- Keeps a lithium cell in its cradle in a small robot that may fall down a stair, and carries a circuit board above it.
- Datum: centre of the cell; X along it, Z up.
- Cell: 18.6 mm across, 69 long, 48 g. The cradle holds it from below and at the sides, but not endwise. Three leads leave its front end, up to Z 2.
- Foam, 4 mm thick as cut, goes between cell and this part, and should be squeezed by about 30%.
- Four posts, 4 mm across, end at Z 12.1, at X ±26, Y ±17, each with a blind 1.6 mm hole. They must hold the board too.
- Board: 1.2 mm thick, flat underside, to lie at Z 13.5 to 14.5.
- Other leads rise within X ±18, outside Y ±17.
- Worst load: 70 N from the cell, upward.
- The cell must be replaceable. 30,000 a year.

Since the posts serve the board as well, I make this a flat plate clamped under it: the board's four screws pass through both, and the cell comes free when they are out. It is moulded in PC-ABS, 1.8 mm thick, which puts the board at Z 13.9.

The plate is 73.2 x 16 mm. Only two cross ears, 7 mm wide, reach the posts, so the leads can rise between them. Foam pads go at X ±26, in line with the ears, where the 2.8 mm gap squeezes them by 30%.

Half of the 70 N reaches each pair of posts. At the plate's edge, 9 mm from a screw, the ear sees 17.5 x 9 = 158 N·mm on 3.8 mm³, or 42 MPa. PC-ABS stands that, and the board backs it up.

A lip at each end, 1.6 mm thick at its tip, stops the cell with 0.2 to 0.3 mm of play. The lips end at Z 3.9, above the leads.

The part in CadQuery (millimetres):

```python
"""Cell saddle. Holds the cell down and at both ends, and comes off with the drive board's screws.

Z counts from the floor under the robot here, so the cell's centre, the brief's datum, lies at Z 26.1.
"""

from math import radians, tan
import cadquery as cq

WALL = 1.8
BOSS_DRAFT = 0.6
BOARD_SCREW = 2
CLEAR = 0.2
AXLE_X = 26
CELL_D = 18.6
CELL_L = 69
CELL_Z = 26.1
SADDLE_HALF, SADDLE_EAR, SADDLE_STOP_Z = 8, 7, 30
CELL_PAD = (14, 8, 4)
SQUEEZED = 0.7
DRIVE_Z = 40
DRIVE_POST_Y = 17
CORNERS = [(1, -1), (1, 1), (-1, -1), (-1, 1)]  # front right, front left, rear right, rear left
SADDLE_Z = CELL_Z + CELL_D / 2 + CELL_PAD[2] * SQUEEZED


def slope(angle):
    return tan(radians(angle))


def pad(x, y, root, tip, draft):
    """A rib or pad that spans x and y at its tip, drafted toward its root."""
    more = abs(tip - root) * slope(draft)
    width, depth = abs(x[1] - x[0]), abs(y[1] - y[0])
    return (
        cq.Workplane("XY", origin=(sum(x) / 2, sum(y) / 2, tip))
        .rect(width, depth)
        .workplane(offset=root - tip)
        .rect(width + 2 * more, depth + 2 * more)
        .loft(ruled=True)
    )


def about(middle, size):
    return middle - size / 2, middle + size / 2


DRIVE_SCREWS = [(end * AXLE_X, side * DRIVE_POST_Y) for end, side in CORNERS]

stop = CELL_L / 2 + 0.3
ears = (
    cq.Workplane("XY", origin=(0, 0, SADDLE_Z))
    .pushPoints([(-AXLE_X, 0), (AXLE_X, 0)])
    .slot2D(2 * DRIVE_POST_Y + SADDLE_EAR, SADDLE_EAR, 90)
    .extrude(DRIVE_Z - SADDLE_Z)
)
saddle = (
    cq.Workplane("XY", origin=(0, 0, SADDLE_Z))
    .rect(2 * (stop + WALL), 2 * SADDLE_HALF)
    .extrude(DRIVE_Z - SADDLE_Z)
    .union(ears)
    .faces(">Z")
    .workplane(origin=(0, 0, DRIVE_Z))
    .pushPoints(DRIVE_SCREWS)
    .hole(BOARD_SCREW + CLEAR)
)
for end in (-1, 1):
    saddle = saddle.union(
        pad((end * stop, end * (stop + WALL - 0.2)), about(0, 2 * SADDLE_HALF - 2), SADDLE_Z, SADDLE_STOP_Z, BOSS_DRAFT)
    )

result = saddle
```
